The front wheel of a pool cleaner's track turns at 40 rpm under water and, on one side, also drives the brush; both sides use it, so 80,000 are needed a year. Measured outward from a plane 1 mm off the hull, it runs on a fixed sleeve that widens outward from 14.2 to 14.6 mm, between stops at 8.7 and 27.3 mm, and carries a track whose inner face lies at radius 51.5 mm, with 35 pairs of teeth to the turn, 3 mm high, 4.4 mm thick at the root, and in two rows with a 3 mm gap centred at 19.5 mm. The brush's pinion has 12 teeth of module 2 between 0.5 and 8.5 mm, on an axis 20 mm from the wheel's, and must turn 2.67 times as fast; a jammed brush puts 5 N m on the wheel, and sand gets everywhere.

Speed ratio and axis distance fix an internal gear: 12 × 2.67 = 32 teeth, and (32 - 12) × 2 / 2 = 20 mm. A jam loads a tooth with 5 / 0.032 = 156 N. Acetal carries that, slides wet without grease, and moulds gear, rim and hub in one piece.

The rim has 35 gaps for each row of track teeth. Between the rows stands a flange 2.2 mm thick in the track's 3 mm gap, which keeps the track from walking off. Because the flange is the widest point, the mould can open to both sides of it.

A 2.5 mm web joins rim, gear and hub, with eight ribs on its outer side. Four windows between the ribs let water and sand out. The hub is 18 mm long, which leaves 0.3 mm to each stop, and its bore follows the sleeve's taper with 0.3 mm of play.

CAD program (FreeCAD, mm):

```python
"""Front wheel."""

import math
import FreeCAD as App
import Part
from FreeCAD import Vector


def sin(angle):
    return math.sin(math.radians(angle))


def cos(angle):
    return math.cos(math.radians(angle))


def tan(angle):
    return math.tan(math.radians(angle))


def polar(radius, angle):
    return radius * cos(angle), radius * sin(angle)


WALL = 2.5
DRAFT = 1
CORNER_R = 1.2
TIGHT_R = 0.8
AXLE_Z = 56.5
TRACK_IN, TRACK_OUT, TRACK_BAND, TREAD_H = 148, 185, 2.5, 2.5
LUG_H = 3
LUG_ROOT = 4.4
LUG_TIP = 3
GUIDE_X = (TRACK_IN + TRACK_OUT) / 2
GUIDE_T = 2.2
WHEEL_R = AXLE_Z - TREAD_H - TRACK_BAND
WHEEL_TEETH = 35
WHEEL_IN, WHEEL_WEB, WHEEL_HUB, WHEEL_OUT = 147, 156, 174, 178
SLEEVE_D = 14.6
WHEEL_PLAY = 0.3
GEAR_FACE = 8
BRUSH_M = 2
BRUSH_RING = 32
AXIS = Vector(0, 0, 1)


def ruled(*outlines):
    wires = [Part.makePolygon(points + points[:1]) for points in outlines]
    return Part.makeLoft(wires, True, True)


def block(x, y, z, draft):
    """A block over three ranges; it narrows from z[0] to z[1] by the draft."""
    (x0, x1), (y0, y1), e = x, y, abs(z[1] - z[0]) * tan(draft)
    return ruled(*([Vector(x0 + k, y0 + k, h), Vector(x1 - k, y0 + k, h), Vector(x1 - k, y1 - k, h), Vector(x0 + k, y1 - k, h)] for k, h in ((0, z[0]), (e, z[1]))))


def about(middle, size):
    return middle - size / 2, middle + size / 2


def peg(d, z0, z1, draft=0):
    """A round peg or hole of diameter d at z0; it narrows toward z1 by the draft."""
    h, base = abs(z1 - z0), Vector(0, 0, min(z0, z1))
    if not draft:
        return Part.makeCylinder(d / 2, h, base)
    wide, narrow = d / 2, d / 2 - h * tan(draft)
    if z1 > z0:
        return Part.makeCone(wide, narrow, h, base)
    return Part.makeCone(narrow, wide, h, base)


def slice_of(points, z0, z1, draft):
    """A counterclockwise polygon raised from z0 to z1; it narrows toward z1 by the draft."""
    e = abs(z1 - z0) * tan(draft)
    inward = []
    for a, b in zip(points, points[1:] + points[:1]):
        length = math.dist(a, b)
        inward.append(Vector((a[1] - b[1]) / length, (b[0] - a[0]) / length, 0))
    top = [Vector(*p, z1) + (a + b) * (e / (1 + a.dot(b))) for p, a, b in zip(points, inward[-1:] + inward, inward)]
    return ruled([Vector(*p, z0) for p in points], top)


def gear(module, teeth, z):
    """Involute hole of an inside gear at 20 degrees, with a gap on +x."""
    pitch, play = module * teeth / 2, -0.09 * module
    base, tip, root = pitch * cos(20), pitch + module * 1.2, pitch - module * 0.75

    def involute(r):
        return math.sqrt(max(r * r / base / base - 1, 0)) - math.acos(min(base / r, 1))

    def half(r):
        return math.degrees((math.pi * module / 2 - play) / 2 / pitch + involute(pitch) - involute(r))

    start, edges = max(base, root), []
    for k in range(teeth):
        at = 360 * k / teeth
        up, down = ([Vector(*polar(r, at + s * half(r)), z) for r in (start, (start + tip) / 2, tip)] for s in (-1, 1))
        following = Vector(*polar(start, at + 360 / teeth - half(start)), z)
        edges += [
            Part.Arc(*up).toShape(),
            Part.LineSegment(up[2], down[2]).toShape(),
            Part.Arc(*down[::-1]).toShape(),
            Part.LineSegment(down[0], following).toShape(),
        ]
    return Part.Face(Part.Wire(edges))


def wheel(teeth, r):
    """A drum with two rows of teeth for the track, a guide flange between them, and a ribbed web on its hub; still solid behind the web."""
    guide, web, hub, out = (x - WHEEL_IN for x in (GUIDE_X, WHEEL_WEB, WHEEL_HUB, WHEEL_OUT))
    root, points = r - LUG_H - 0.3, []
    for k in range(teeth):
        at = 360 * (k + 0.5) / teeth
        foot = 180 / teeth - math.degrees((LUG_TIP / 2 + 0.9) / root)
        top = 180 / teeth - math.degrees((LUG_ROOT / 2 + 0.9) / r)
        points += [polar(root, at - foot), polar(r - 0.05, at - top), polar(r - 0.05, at + top), polar(root, at + foot)]
    drum = peg(2 * r, *about(guide, GUIDE_T)).multiFuse([
        slice_of(points, guide - GUIDE_T / 2, 0, 0.55),
        slice_of(points, guide + GUIDE_T / 2, out, 0.55),
    ]).removeSplitter()
    drum = drum.cut(peg(2 * (root - 2.2), out, web + WALL, 0.8))
    drum = drum.fuse(peg(SLEEVE_D + 6, web + 1, hub, DRAFT)).removeSplitter()
    ribs = [
        block((7, root - 2), about(dy, 2), (web + 1, hub - 6), 0.6).rotated(Vector(), AXIS, 45 + 90 * k)
        for k in range(4) for dy in (-4, 4)
    ]
    drum = drum.multiFuse(ribs).removeSplitter()
    drum = drum.makeFillet(TIGHT_R, [e for e in drum.Edges if abs(e.CenterOfMass.z - web - WALL) < 0.01])
    return drum.cut(peg(SLEEVE_D + WHEEL_PLAY, hub, web - 0.1, 0.6))


def wheel_windows(outer):
    base, h = Vector(0, 0, WHEEL_WEB - WHEEL_IN - 0.1), WALL + 0.2
    windows = Part.makeCylinder(outer, h, base).cut(Part.makeCylinder(15, h, base))
    spoke = Part.makeBox(2 * outer + 2, 13, h, base + Vector(-outer - 1, -6.5, 0))
    for angle in (45, -45):
        windows = windows.cut(spoke.rotated(Vector(), AXIS, angle))
    upright = [
        e for e in windows.Edges
        if e.BoundBox.ZLength > h / 2 and min(abs(e.CenterOfMass.x), abs(e.CenterOfMass.y)) > 0.01
    ]
    return windows.makeFillet(3, upright)


web = WHEEL_WEB - WHEEL_IN
front = wheel(WHEEL_TEETH, WHEEL_R)
front = front.cut(peg(2 * (WHEEL_R - LUG_H - 2.8), 0, web, 0.6))
front = front.fuse(peg(BRUSH_M * BRUSH_RING + 10, web, web - GEAR_FACE, 0.6)).removeSplitter()
front = front.makeFillet(CORNER_R, [
    e for e in front.Edges
    if abs(e.CenterOfMass.z - web) < 0.01 and e.BoundBox.XLength > 2 * SLEEVE_D
])
front = front.cut(gear(BRUSH_M, BRUSH_RING, web).extrude(Vector(0, 0, -GEAR_FACE)))
front = front.cut(wheel_windows(25)).removeSplitter()

result = front
Part.show(result)
```
